- Sliding jaw of a bench vise; it must leave 55 mm of depth below the plate's top. Keep it light.
- Datum: x rearward from the gripping face, z up from the guide tunnel's floor.
- Tunnel: 56.3 wide, 57.3 high, 129 long; starts at x 6 when shut, x 176 at full opening.
- Jaw plate: 150 x 17 x 8.5, top at z 119; M5 screws at y ±40, z 110.5.
- Lead screw: 17.9 mm shank, axis z 24.5, head's thrust face at x -58.75. It pulls rearward with 34 kN through a 31 x 2.75 washer and a 32 x 1.5 lined one. A 27 mm spring bears forward at x -40.
- Fixed nut under and inside the slide: 30 wide, up to z 39.5, from x -3 to 134 when shut.
- Grip: 30 kN in the middle, 24.5 kN on work 35 to 55 mm aside.
- Chips and oil; 5,000 a year.

Grip and screw act 86 mm apart, so 30 kN bends the slide with 2.6 kN m. An inverted channel suits this: it is open below for the nut, roofed against chips, and half as heavy as a solid bar. Its webs are 8.5 mm and its roof 11.5 mm at the thinnest. The lower edge sees about 215 MPa, so I take ductile iron with a proof stress of 320 MPa.

Jaw and slide are one sand casting, made on its side with a channel core. Only strips 11 mm high at the root, standing 1.5 mm proud of the webs, guide it sideways, so little is milled.

The slide ends 357 mm behind the gripping face and still fills the tunnel at full opening. The front wall is 18 mm thick. A 32.5 mm recess, 3.5 mm deep, holds the lined washer, and the 18.5 mm bore lets the screw line up with its nut. The wings stand on 40 mm coves, because work gripped aside bends them.

The model, in CadQuery:

```python
"""Moving jaw. x is as in the brief, but z is up from the bench: the tunnel's floor is at z = 41."""

from math import radians, tan
import cadquery as cq

DRAFT = 1.2  # of the sand castings, from their parting
STOCK = 3  # on a casting's machined faces, at the parting
JAW_W, PLATE_H, PLATE_T, JAW_TOP = 150, 17, 8.5, 160
PLATE_Z = JAW_TOP - PLATE_H / 2
PLATE_HOLES = (-40, 40)
PLATE_SCREW_D = 5
PLATE_TAP_L, PLATE_DRILL_D, PLATE_DRILL_L = 10.2, 4.2, 11.8
HEAD_TOP, HEAD_UNDER, LEDGE, CROWN_FROM, HEAD_BACK = 158, 136, 3.5, 15.5, 18.5
WING_STEP, WING_Y, WING_TIP_Z = 22, 66, 137
JAW_WING = (95, 113, 40)
SLIDE_Z, SLIDE_H, SLIDE_W, WEB_W = 41, 57, 56, 53  # the webs stand back from the guide strips
SLIDE_TOP = SLIDE_Z + SLIDE_H
FRONT, BROW_Z, SLIDE_END, END_RAKE = -58, 100.5, 357, 9
GUIDE_X, GUIDE_H, GUIDE_RAMP = 14, 11, 45
JAW_CROWN = [(-39.5, 138.5), (FRONT - STOCK, 105.5)]
JAW_THROAT = [(-10, HEAD_UNDER), (-16.5, 128), (-9.5, 104.5), (6, 97.5)]
CHANNEL_W, ARCH_Z, FRONT_WALL, CHANNEL_FILLET = 36, 68, 18, 3
WALL_BORE, RECESS_D, RECESS_L = 18.5, 32.5, 3.5  # the screw and its washers float in the wall and line up with the nut
AXIS_Z = 65.5
FAR = 400  # beyond any piece
POINT = 1 / tan(radians(118 / 2))  # length of a drill's point over its radius


def span(x0, x1, y0, y1, z0, z1):
    return cq.Workplane(origin=(x0, y0, z0)).box(x1 - x0, y1 - y0, z1 - z0, centered=False)


def jaw_blank(way, neck_y, wing_end, root_z, cove_r):
    """A jaw from the front and from above: a neck with two coved wings, which taper back from x = 0 toward way."""
    half = [(neck_y, 0), (neck_y, root_z), (JAW_W / 2, WING_TIP_Z), (JAW_W / 2, FAR)]
    roots = cq.selectors.BoxSelector((-1, -neck_y - 1, root_z - 1), (1, neck_y + 1, root_z + 1))
    front = (
        cq.Workplane("YZ", origin=(-FAR, 0, 0))
        .polyline(half + [(-y, z) for y, z in half[::-1]])
        .close()
        .extrude(2 * FAR)
        .edges(roots)
        .fillet(cove_r)
    )
    taper = [(HEAD_BACK, JAW_W / 2), (WING_STEP, WING_Y), (wing_end, neck_y), (FAR, neck_y), (FAR, JAW_W / 2)]
    sides = (
        cq.Workplane("XY")
        .polyline([(way * x, y) for x, y in taper])
        .close()
        .extrude(FAR)
        .mirror("XZ", union=True)
    )
    return front.cut(sides)


def plate_seat(way):
    """What is cut from a jaw's head: its top, the step for the plate and two tapped holes."""
    ledge = JAW_TOP - PLATE_H
    step = [(0, ledge), (PLATE_T, ledge), (PLATE_T, HEAD_TOP), (WING_STEP, HEAD_TOP), (WING_STEP, FAR), (0, FAR)]
    seat = (
        cq.Workplane("XZ", origin=(0, JAW_W, 0))
        .polyline([(way * x, z) for x, z in step])
        .close()
        .extrude(2 * JAW_W)
    )
    tap_r, drill_r = PLATE_SCREW_D / 2, PLATE_DRILL_D / 2
    hole = [(0, 0), (0, tap_r), (PLATE_TAP_L, tap_r), (PLATE_TAP_L, drill_r), (PLATE_DRILL_L, drill_r),
            (PLATE_DRILL_L + drill_r * POINT, 0)]
    for y in PLATE_HOLES:
        seat = seat.union(
            cq.Workplane("XY", origin=(way * PLATE_T, y, PLATE_Z))
            .polyline([(way * x, r) for x, r in hole])
            .close()
            .revolve(360, (0, 0, 0), (1, 0, 0))
        )
    return seat


def channel():
    """The cored hollow of the slide, open below and at the rear."""
    return (
        cq.Workplane("YZ", origin=(FRONT + FRONT_WALL, 0, 0))
        .moveTo(-CHANNEL_W / 2, 0)
        .lineTo(CHANNEL_W / 2, 0)
        .lineTo(CHANNEL_W / 2, ARCH_Z)
        .threePointArc((0, ARCH_Z + CHANNEL_W / 2), (-CHANNEL_W / 2, ARCH_Z))
        .close()
        .extrude(SLIDE_END + FAR)
        .faces("<X")
        .edges("not <Z")
        .fillet(CHANNEL_FILLET)
    )


def moving_jaw_casting():
    guides = (
        cq.Workplane("XZ", origin=(0, -WEB_W / 2, 0))
        .moveTo(GUIDE_X, SLIDE_TOP - GUIDE_H)
        .rect(FAR, SLIDE_H, centered=False)
        .extrude((SLIDE_W - WEB_W) / 2 + STOCK - 1, taper=GUIDE_RAMP)
        .mirror("XZ", union=True)
    )
    top, low, high = HEAD_TOP + STOCK, SLIDE_Z - STOCK, SLIDE_TOP + STOCK
    parting = (
        cq.Workplane("XZ")
        .moveTo(*JAW_THROAT[0])
        .lineTo(-LEDGE, HEAD_UNDER)
        .lineTo(-LEDGE, top)
        .lineTo(-CROWN_FROM, top)
        .threePointArc(*JAW_CROWN)
        .lineTo(FRONT - STOCK, low)
        .lineTo(SLIDE_END, low)
        .lineTo(SLIDE_END - END_RAKE, high)
        .lineTo(GUIDE_X + 1, high)
        .lineTo(GUIDE_X - 3, JAW_THROAT[-1][1])
        .lineTo(*JAW_THROAT[-1])
        .threePointArc(JAW_THROAT[2], JAW_THROAT[1])
        .tangentArcPoint(JAW_THROAT[0], relative=False)
        .close()
        .val()
    )
    side = parting.offset2D(-JAW_W / 2 * tan(radians(DRAFT)), "intersection")[0]
    side = side.translate(cq.Vector(0, -JAW_W / 2, 0))
    casting = cq.Workplane(obj=cq.Solid.makeLoft([parting, side], True)).mirror("XZ", union=True)
    return casting.intersect(jaw_blank(-1, WEB_W / 2, *JAW_WING).union(guides))


jaw = (
    moving_jaw_casting()
    .cut(channel())
    .cut(span(-FAR, FAR, -FAR, FAR, 0, SLIDE_Z))
    .cut(span(-FAR, FRONT, -FAR, FAR, 0, BROW_Z))
    .cut(span(GUIDE_X - 5, FAR, -FAR, FAR, 0, FAR).cut(span(0, FAR, -SLIDE_W / 2, SLIDE_W / 2, 0, SLIDE_TOP)))
    .cut(plate_seat(-1))
)

result = (
    jaw.copyWorkplane(cq.Workplane(cq.Plane(origin=(FRONT, 0, AXIS_Z), xDir=(0, 1, 0), normal=(-1, 0, 0))))
    .pushPoints([(0, 0)])
    .cboreHole(WALL_BORE, RECESS_D, RECESS_L, FRONT_WALL)
)
```
